Two of these members, 6,000 a year, form the long sides of the base of a desktop engraving machine that its owner bolts together with hex keys. Measured from the rear end, 20 mm square cross members butt against the inner face at 10, 58.5 and 320 mm, a 20 mm square upright stands on the top face at 55 mm, and a brace is screwed to the top at 146 mm; catalogue brackets with 5.8 mm wide keys join them, all with M5 T-nuts that have a 5.8 mm neck and a 10 mm wide head reaching 5.1 mm below the face. The upright brings in up to 44 N and a moment of 4.6 N m, and the machine should stay light enough for one person to carry.

Joints fall on two faces and at many places, so a continuous slot along every face is simpler than drilled and tapped holes. I choose a 20 mm square extrusion in 6063-T6, which matches the ends of its neighbours. It is sawn square.

The slot's mouth narrows to 6.2 mm for the 5.8 mm necks and keys. Behind it the chamber is 11 mm wide for the nut heads, and its bottom tapers to 6.5 mm deep. The nuts slide in from the open ends.

The length is 330 mm, so the ends lie flush with the outer faces of the first and last cross members. The section modulus is about 710 mm³, so 4.6 N m gives 4,600 / 710 = 6.5 MPa. Strength is no concern. The section weighs about 0.46 kg a metre, 0.15 kg for this piece.

The model, in FreeCAD:

```python
"""Side rail. It runs along z with its middle at z = 0: the rear end is at z = -165, and the top face at y = 10."""

import FreeCAD as App
import Part
from FreeCAD import Vector

PROFILE, PROFILE_R, PROFILE_BORE = 20, 1.5, 4.2
RAIL_SLOT = [(3.6, 0), (3.6, 0.5), (3.1, 0.5), (3.1, 1.8), (5.5, 1.8), (5.5, 3.4), (2.4, 6.5)]
SIDE_RAIL = 330
HALF = PROFILE / 2


def slot_outline(half):
    """A symmetric outline that hangs below y = 0."""
    return [(-w, -d) for w, d in half] + [(w, -d) for w, d in reversed(half)]


length = SIDE_RAIL

rail = Part.makeBox(PROFILE, PROFILE, length, Vector(-HALF, -HALF, -length / 2))
rail = rail.makeFillet(PROFILE_R, [e for e in rail.Edges if e.BoundBox.ZLength > length / 2])
rail = rail.cut(Part.makeCylinder(PROFILE_BORE / 2, length, Vector(0, 0, -length / 2)))

points = [Vector(x, HALF + y, -length / 2) for x, y in slot_outline(RAIL_SLOT)]
slot = Part.Face(Part.makePolygon(points + points[:1])).extrude(Vector(0, 0, length))
for angle in (0, 90, 180, 270):
    rail = rail.cut(slot.rotated(Vector(0, 0, 0), Vector(0, 0, 1), angle))

result = rail
Part.show(result)
```
